Two towers on a drone's deck each hold a battery connector, a power key and a light; we need 120 a year, without moulds. Origin: deck top, on the tower's middle plane, y measured from the aircraft's centre, nose towards -y.

- Connector: flange seats at y -93, centred at z 35, screws at x ±19.5. Its body, 30 x 9 mm, reaches 16 mm inward.
- Key socket: upright at y -120, 14.2 mm neck. Its top is at z 42.5, with a 15 mm collar 2 mm below.
- Light: 44 x 4 x 6 mm, facing forward at the top, with a lead at x 18.5.
- Deck: 3.4 mm holes at x ±19, y -127.5 and -98.5. Leads rise between them.
- Room: deck edge at y -137; the next tower's middle is 79 mm away.

The tower stops the battery: 70 N forward at z 35 in a 3 g landing.

Four things meet in a small box that must be open below for thick leads. Printed PA12 forms the box, bosses and seats in one piece.

It is 50 mm wide, 40 mm deep and 42.5 mm high, with 2.5 mm side walls. The roof is 2 mm thick, so the key socket's collar bears against its underside, and a 14.3 mm hole takes the neck. The collar takes only the pull on the key; pushing the key in presses the socket down, so neck and collar are glued to the roof.

The rear wall is 5 mm thick, since the battery pushes there. A window of 30.6 x 9.6 mm passes the connector's body. Beside it two columns thicken the wall to 7.5 mm, for the pilots of the 2.2 mm screws.

The 70 N tips the tower about its front edge: 70 x 35 / 34.5 = 71 N, or about 36 N on each rear deck screw. Four 7.5 mm bosses take 2.9 mm tapping screws from below.

The light lies in a recess 3 mm deep, with 2 mm of wall behind it.

The part in CadQuery (millimetres):

```python
"""Tower."""

import cadquery as cq

BELLY_Z, DECK_T, DECK_GAP, PLATE_T = 466.5, 2, 40, 2.5
FLOOR_Z = BELLY_Z + DECK_T
CEILING_Z = FLOOR_Z + DECK_GAP
TOP_Z = CEILING_Z + DECK_T
WALL = 2.5
HOOD_H = 15.5
HATCH_Z = TOP_Z + HOOD_H
RAIL_Z = HATCH_Z + PLATE_T
RAIL_H = 8.5
BATTERY_TRAY_Z = RAIL_Z + RAIL_H
BATTERY_Z = BATTERY_TRAY_Z + PLATE_T
TOWER_W = 50
TOWER_FRONT = -133
TOWER_BACK = -93
TOWER_H = 42.5
TOWER_BOSSES = [(x, y) for x in (-19, 19) for y in (-127.5, -98.5)]
DOCK_H = 12
DOCK_PITCH = 39
DOCK_BOSS_T = 7.5
PLUG_BODY = (30, 16, 9)
LIGHT_LEAD_X = 18.5
DOCK_Z = BATTERY_Z + DOCK_H / 2
KEY_Y = -120
LIGHT_BAR = (44, 4, 6)
PILOT, SMALL_PILOT = 2.3, 1.7  # for 2.9 and 2.2 tapping screws in PA12


def block(x, y, z):
    return cq.Workplane("XY", origin=(x[0], y[0], z[0])).box(x[1] - x[0], y[1] - y[0], z[1] - z[0], centered=False)


half, dock = TOWER_W / 2, DOCK_Z - TOP_Z
tower = (
    block((-half, half), (TOWER_FRONT, TOWER_BACK), (0, TOWER_H))
    .edges("|Z")
    .chamfer(1)
    .cut(block((WALL - half, half - WALL), (TOWER_FRONT + WALL, TOWER_BACK - 5), (0, TOWER_H - 2)))
    .union(cq.Workplane("XY").pushPoints(TOWER_BOSSES).circle(7.5 / 2).extrude(12))
    .cut(cq.Workplane("XY").pushPoints(TOWER_BOSSES).circle(PILOT / 2).extrude(9))
    .union(block((WALL - half, half - WALL), (TOWER_FRONT + 1, TOWER_FRONT + 5), (TOWER_H - 9, TOWER_H)))
    .cut(block((-LIGHT_BAR[0] / 2 - 0.2, LIGHT_BAR[0] / 2 + 0.2), (TOWER_FRONT, TOWER_FRONT + 3), (TOWER_H - LIGHT_BAR[2], TOWER_H)))
    .cut(cq.Workplane("XZ", origin=(LIGHT_LEAD_X, TOWER_FRONT + 3, TOWER_H - 4)).circle(3 / 2).extrude(-3))  # the light's lead
    .cut(cq.Workplane("XY", origin=(0, KEY_Y, TOWER_H)).circle(14.3 / 2).extrude(-2))
    .cut(block((-PLUG_BODY[0] / 2 - 0.3, PLUG_BODY[0] / 2 + 0.3), (TOWER_BACK - 5, TOWER_BACK), (dock - PLUG_BODY[2] / 2 - 0.3, dock + PLUG_BODY[2] / 2 + 0.3)))
)
for x in (-DOCK_PITCH / 2, DOCK_PITCH / 2):
    tower = tower.union(block((x - 3, x + 3), (TOWER_BACK - DOCK_BOSS_T, TOWER_BACK), (dock - 3, TOWER_H)))
    tower = tower.cut(cq.Workplane("XZ", origin=(x, TOWER_BACK, dock)).circle(SMALL_PILOT / 2).extrude(DOCK_BOSS_T))

result = tower
```
